- Inboard half of the wheel that drives a small robot's link track.
- Datum: the track's inner edge, distances outboard along the axle.
- Links: pins 7.65 mm apart, 20 links to a turn. Round knuckles of 3.2 mm lie on the pin line from 8.7 to 15.3 mm, and a window from 10.6 to 14 mm lets teeth through. Guide horns start at 24.4 mm and reach in to 17 mm radius.
- Drive hub: a hexagon 9 mm across flats from 11 to 21 mm, narrowing by 1° a side, with a shoulder at 11 mm.
- Outer wheel half: meets this one at 24 mm with a 16.6 mm socket and a key 1.4 mm wide at 7.3 mm radius. Both tooth rows must line up.
- A screwdriver for a 4.2 mm screw head passes through the middle.
- Torque 0.08 N m, 200 rpm.
- Two fixed screw ends reach 2.2 mm, 22 mm from the axle.
- 10,000 a year.

Twenty pins at 7.65 mm set the pitch circle at 48.9 mm. The tooth seats have 1.75 mm radius for knuckles of 1.6 mm, and the teeth reach 53.2 mm across.

The tooth rim is 2.4 mm thick, from 11.3 to 13.7 mm, inside the link window. Its outboard side steers the links, with 0.3 mm to the window's edge, and is bevelled 20° near the tips so that links slide in.

From the rim a cone about 1.9 mm thick narrows to the joint at 24 mm, which leaves the horns free. It also keeps the whole half open to a straight-draw mould. A 16.4 mm spigot, 4 mm long, enters the outer half, and a 1.6 mm keyway lines up the teeth. The hexagonal socket is 9.1 mm, with the play filled by cement.

ABS suits the cement and the load. The gate sits on a tooth tip, which touches nothing.

The model, in CadQuery:

```python
"""Inner sprocket."""

from math import cos, hypot, pi, radians, sin, sqrt, tan

import cadquery as cq

PITCH = 7.65                        # from pin to pin in the pulled track, the hinges' play included; the sprocket has the same
TEETH = 20
PITCH_R = PITCH / (2 * sin(pi / TEETH))
TIP_R, SEAT_R, FLANK_ANGLE, TIP_ROUND = 26.6, 1.75, 30, 0.7
RIM_R, BOLT_RING = 17, (18.9, 21.8)
BOLT_CIRCLE_R, BOLT_D, BOLT_H, RING_STEP = 20.5, 1.3, 0.7, 0.4
INNER_TEETH = (11.3, 13.7)
BEVEL_R, BEVEL_ANGLE = 24.2, 20     # the teeth steer the links by the sides that face each other
BEVEL_END = (TIP_R + 1, (TIP_R + 1 - BEVEL_R) * tan(radians(BEVEL_ANGLE)))
HUB_R = 10
SPROCKET_SEAM, SPIGOT_R, SPIGOT_H, KEY_R, KEY_W = 24, 8.2, 4, 7.3, 1.6
INSIDE_R = 0.5
LEAD_IN = 0.3
DRAFT = 1
END_ROOM = 0.8                      # beyond a key or spigot, for surplus cement
HEX_AF, HEX_FROM, HEX_TO = 9, 11, 21            # the hub's shoulder seats on the sprocket where the hexagon begins
HEX_PLAY = 0.1                                  # across the flats, filled by the cement
DRIVER_BORE = 5.7
BOSS_R, BOSS_BORE_R = 7.3, 5.7
FLOOR_T = 2


def lean(height):
    """What a wall of that height gains by its draft."""
    return height * tan(radians(DRAFT))


def half_section(points):
    """A closed outline of (radius, height) points, to be revolved about z; a third value rounds that corner."""
    section = cq.Sketch().polygon([p[:2] for p in points + points[:1]])
    for r, z, rounding in (p for p in points if len(p) > 2):
        section.vertices(cq.selectors.NearestToPointSelector((r, z, 0))).fillet(rounding).reset()
    return section


def turned(point, angle):
    """A point turned about the origin, by degrees."""
    s, c = sin(radians(angle)), cos(radians(angle))
    return (point[0] * c - point[1] * s, point[0] * s + point[1] * c)


def toothed_ring(z, height, inner_r):
    """Twenty seats for the link knuckles; one tooth lies on the x axis."""
    s, c = sin(radians(FLANK_ANGLE)), cos(radians(FLANK_ANGLE))
    x, y = PITCH_R - SEAT_R * s, SEAT_R * c
    # Length of the flank, from the seat to the tip circle
    along = x * c + y * s
    flank = sqrt(along ** 2 + TIP_R ** 2 - x ** 2 - y ** 2) - along
    tip_x, tip_y = x + flank * c, y + flank * s

    step = 360 / TEETH
    ring = cq.Workplane("XY", origin=(0, 0, z)).circle(inner_r).moveTo(*turned((tip_x, -tip_y), step / 2))
    for i in range(TEETH):
        angle = (i + 0.5) * step
        ring = (
            ring.lineTo(*turned((x, -y), angle))
            .threePointArc(turned((PITCH_R - SEAT_R, 0), angle), turned((x, y), angle))
            .lineTo(*turned((tip_x, tip_y), angle))
            .threePointArc(turned((TIP_R, 0), angle + step / 2), turned((tip_x, -tip_y), angle + step))
        )
    return (
        ring.close()
        .extrude(height)
        .edges("|Z")
        .filter(lambda e: hypot(e.Center().x, e.Center().y) > TIP_R - 0.01)
        .fillet(TIP_ROUND)
    )


back, face = INNER_TEETH
roof, top = SPROCKET_SEAM - FLOOR_T, SPROCKET_SEAM + SPIGOT_H

# The teeth, bevelled on the side that steers the links
bevel = (
    cq.Workplane("XZ")
    .polyline([(BEVEL_R, face), (BEVEL_END[0], face - BEVEL_END[1]), (BEVEL_END[0], face)])
    .close()
    .revolve(360, (0, 0, 0), (0, 1, 0))
)
rim = toothed_ring(back, face - back, RIM_R + 1).cut(bevel)

body = (
    cq.Workplane("XZ")
    .placeSketch(half_section([
        (DRIVER_BORE / 2, HEX_FROM), (BOSS_R, HEX_FROM), (BOSS_R + lean(roof - HEX_FROM), roof, INSIDE_R), (HUB_R - 1, roof, INSIDE_R), (RIM_R, back, 1),
        (BOLT_RING[1], back), (BOLT_RING[1], face + RING_STEP), (RIM_R + 0.3, face + RING_STEP, 1), (HUB_R - 0.2, SPROCKET_SEAM),
        (SPIGOT_R, SPROCKET_SEAM, LEAD_IN), (SPIGOT_R - lean(SPIGOT_H), top - 0.4), (SPIGOT_R - 0.5, top),
        (BOSS_BORE_R + lean(top - HEX_TO), top), (BOSS_BORE_R, HEX_TO, LEAD_IN), (DRIVER_BORE / 2, HEX_TO)]))
    .revolve(360, (0, 0, 0), (0, 1, 0))
)

# Moulded bolt heads
bolt_heads = (
    cq.Workplane("XY", origin=(0, 0, face + RING_STEP))
    .polarArray(BOLT_CIRCLE_R, 0, 360, TEETH)
    .circle(BOLT_D / 2)
    .extrude(BOLT_H, taper=10)
)

# Socket for the hub, and keyway
socket = (
    cq.Workplane("XY", origin=(0, 0, HEX_FROM))
    .polygon(6, (HEX_AF + HEX_PLAY) / cos(pi / 6))
    .extrude(HEX_TO - HEX_FROM, taper=DRAFT)
)
key_h = SPIGOT_H + 1
keyway = (
    cq.Workplane("XY", origin=(KEY_R, 0, SPROCKET_SEAM - END_ROOM))
    .rect(3.4, KEY_W)
    .workplane(offset=key_h)
    .rect(3.4 + 2 * lean(key_h), KEY_W + 2 * lean(key_h))
    .loft(ruled=True)
)

result = (
    rim.union(body)
    .union(bolt_heads)
    .cut(socket)
    .faces("<Z")
    .edges("%LINE")
    .chamfer(LEAD_IN)
    .cut(keyway)
)
```
